Design the carrier that hangs a 22 kg battery under the frame of an outdoor spraying robot. The battery measures 530 × 190 × 138 mm and has four M8 threads in its underside on a 440 × 100 mm rectangle. Two 40 mm wide cross tubes run above it with their centres 620 mm apart; each has two M8 rivet nuts, 50 mm either side of the centre line, whose heads stand 1.5 mm below the tube. The battery's plug leaves one end on the centre line, 113 mm above its underside and 51 mm below the tubes, and needs a 40 mm passage. Battery and carrier go in together from below, between chain covers 216 mm apart. Allow for 3 g jolts, mud and hosing. We build 60 a year.

The plug's height fixes the battery's underside 164 mm below the tubes, so the carrier is a deep hat: two flanges, two walls and a floor. I cut it from 4 mm 5052-H32, which folds well at a 6 mm radius and resists wet, and powder coat it. Four straight folds need no welding.

The floor is 150 mm wide, narrower than the battery, which keeps it clear of the chain covers. The walls stand 10 mm off the battery's ends. Each has a 40 mm hole for the plug, so the tray fits either way round. Three 110 × 80 mm windows lighten the floor.

At 3 g each end carries 324 N. The tray hangs from its own screws, 90 mm further out than the battery's. If I count on no sideways hold from them, the floor between the battery's screws sees 324 N × 90 mm = 29 N m; beside a window 70 mm of width is left, a section modulus of 187 mm³, so about 156 MPa. That stays below the sheet's yield of about 190 MPa, though not by much.

The model, in FreeCAD:

```python
"""Battery tray. X runs along the battery from midway between the cross tubes; Z is up from the ground, with the tubes' undersides at 426."""

import FreeCAD as App
import Part
from FreeCAD import Vector

FRAME_Z = 426
CROSS_X = 310
TRAY_BOLT_Y = 50
RIVET_HEAD = 1.5
BATTERY, TRAY_Z, TRAY_T, BATTERY_SCREWS, BATTERY_LEAD_Z, TRAY_WINDOWS = (530, 190, 138), 262, 4, (440, 100), 375, (-135, 0, 135)
CLEAR_M8 = 9


def corners_of(length, width):
    return [(i * length / 2, j * width / 2) for i in (-1, 1) for j in (-1, 1)]


def both_sides(half):
    """An outline that is symmetric in x, from its +x half."""
    return [*half, *[(-x, *rest) for x, *rest in reversed(half)]]


def holes(d, low, high, points):
    return [Part.makeCylinder(d / 2, high - low, Vector(x, y, low)) for x, y in points]


def slots(width, low, high, ends):
    """Round-ended slots along x, each between the centres of its two ends."""
    r, cutters = width / 2, []
    for (x1, y), (x2, _) in ends:
        a, b = Vector(x1, y - r, low), Vector(x2, y - r, low)
        c, d = Vector(x2, y + r, low), Vector(x1, y + r, low)
        outline = Part.Wire([
            Part.LineSegment(a, b).toShape(),
            Part.Arc(b, Vector(x2 + r, y, low), c).toShape(),
            Part.LineSegment(c, d).toShape(),
            Part.Arc(d, Vector(x1 - r, y, low), a).toShape(),
        ])
        cutters.append(Part.Face(outline).extrude(Vector(0, 0, high - low)))
    return cutters


half, wall, top = BATTERY[1] / 2 - 20, BATTERY[0] / 2 + 14, FRAME_Z - RIVET_HEAD - TRAY_T
radius = 6  # inside the bends

# the sheet's section with sharp corners, across the full width
under = both_sides([(CROSS_X + 20, top), (wall, top), (wall, TRAY_Z - TRAY_T)])
over = both_sides([(CROSS_X + 20, top + TRAY_T), (wall - TRAY_T, top + TRAY_T), (wall - TRAY_T, TRAY_Z)])
points = [Vector(x, -half, z) for x, z in under + over[::-1]]
tray = Part.Face(Part.makePolygon(points + points[:1])).extrude(Vector(0, 2 * half, 0))

# the bends
for r, corners in (
    (radius, [(wall, top), (wall - TRAY_T, TRAY_Z)]),
    (radius + TRAY_T, [(wall - TRAY_T, top + TRAY_T), (wall, TRAY_Z - TRAY_T)]),
):
    edges = []
    for e in tray.Edges:
        c = e.CenterOfMass
        middle = Vector(abs(c.x), c.y, c.z)
        if any(middle.distanceToPoint(Vector(x, 0, z)) < 0.01 for x, z in corners):
            edges.append(e)
    tray = tray.makeFillet(r, edges)

cutters = holes(CLEAR_M8, top - 1, top + TRAY_T + 1, corners_of(2 * CROSS_X, 2 * TRAY_BOLT_Y))
cutters += holes(CLEAR_M8, TRAY_Z - TRAY_T - 1, TRAY_Z + 1, corners_of(*BATTERY_SCREWS))
cutters += slots(80, TRAY_Z - TRAY_T - 1, TRAY_Z + 1, [((x - 15, 0), (x + 15, 0)) for x in TRAY_WINDOWS])
cutters.append(Part.makeCylinder(20, 2 * wall + 2, Vector(-wall - 1, 0, BATTERY_LEAD_Z), Vector(1, 0, 0)))  # for the battery's plug

result = tray.cut(cutters).removeSplitter()
Part.show(result)
```
